When a padlock holds a change-over switch off, one part must block its shaft. From the shaft's axis:

- A disc of radius 11.5 mm, 3 mm thick, has a notch 8 mm wide that reaches in to radius 7.5.
- The pull stem, 5.02 mm thick, runs parallel to the shaft, 15 mm above it.
- Steel plates 2 mm thick stand at 16 mm to the left and right. At the stem's height each has a slot 4.4 mm wide and 16 mm long.
- A small switch's plunger, 3 mm wide, lies 24.7 to 27.7 mm to the left, at the same height. It has to be held down with 1.5 N while the latch is in.

The piece slides 12 mm along the shaft into the notch. If its interlock failed, the motor could put 17 N m on the disc. Quantity: 600 a year.

The tooth is small and takes the whole torque, so the steel has to be hard. Wear plate of 450 HB comes hardened, and a 2 mm piece can be laser cut from it and used without heat treatment.

The tooth is 7 mm wide in the 8 mm notch and reaches in to radius 8. At a mean radius of 9.75 mm, 17 N m is 1,740 N. It acts 2.25 mm from the tooth's root, which bends with about 240 MPa, well within this steel.

The body is 31.6 mm wide and fills the space between the plates, so the side force goes straight into one of them and not into the stem. Its lower edge clears the disc by 0.5 mm.

A tab 4 mm wide runs in both slots and keeps the piece from turning. On the left it goes on to 29 mm, past the plunger. The stem is pressed into a 4.98 mm hole.

The part in FreeCAD (millimetres):

```python
"""Latch finger. Slides between the side plates, and its tooth enters the lock disc. Its long tab reaches into the motor unit: the motor runs only while it holds the switch there down.
The origin is on the stem's axis, 15 mm above the shaft's; x points to the right, y up and z along the shaft, the way the stem is pulled."""

import math

import FreeCAD as App
import Part
from FreeCAD import Vector

PRESS = 0.02  # a hole for a pressed pin is reamed so much under size
MECH_W = 36
SIDE_T = 2
INNER = MECH_W / 2 - SIDE_T
RUN = INNER - 0.2
LATCH_R = 15
FINGER_L, FINGER_W, FINGER_T, FINGER_SEAT = 29, 4, 2, 5
LOCK_DISC_R = 11.5
LATCH_TOOTH = 7
LATCH_TIP = 8


def outline(points):
    """A polygon; a corner given as (x, y, radius) is rounded."""
    corners = [Vector(p[0], p[1], 0) for p in points]
    ends, arcs = [], []
    for i, p in enumerate(points):
        corner = corners[i]
        if len(p) == 2:
            ends.append((corner, corner))
            arcs.append(None)
            continue
        radius = p[2]
        back = (corners[i - 1] - corner).normalize()
        ahead = (corners[(i + 1) % len(corners)] - corner).normalize()
        inward = (back + ahead).normalize()
        half_angle = back.getAngle(ahead) / 2
        reach = radius / math.tan(half_angle)
        start, end = corner + back * reach, corner + ahead * reach
        middle = corner + inward * (radius / math.sin(half_angle) - radius)
        ends.append((start, end))
        arcs.append(Part.Arc(start, middle, end).toShape())

    edges = []
    for i, arc in enumerate(arcs):
        if arc:
            edges.append(arc)
        edges.append(Part.LineSegment(ends[i][1], ends[(i + 1) % len(ends)][0]).toShape())
    return Part.Face(Part.Wire(edges))


def both_sides(half):
    """The points of a profile's right half, followed by their mirror images."""
    return half + [(-p[0], *p[1:]) for p in reversed(half)]


tab, low, tip = FINGER_W / 2, LOCK_DISC_R + 0.5 - LATCH_R, LATCH_TIP - LATCH_R
up = Vector(0, 0, FINGER_T)
finger = outline(both_sides([(LATCH_TOOTH / 2, tip, 0.5), (LATCH_TOOTH / 2, low, 0.5), (RUN, low), (RUN, 9, 1)])).extrude(up)
finger = finger.fuse(outline([(-FINGER_L, -tab, 1), (RUN + SIDE_T, -tab, 0.5), (RUN + SIDE_T, tab, 0.5), (-FINGER_L, tab, 1)]).extrude(up))
finger = finger.removeSplitter()
finger = finger.cut(Part.makeCylinder((FINGER_SEAT - PRESS) / 2, FINGER_T))

result = finger
Part.show(result)
```
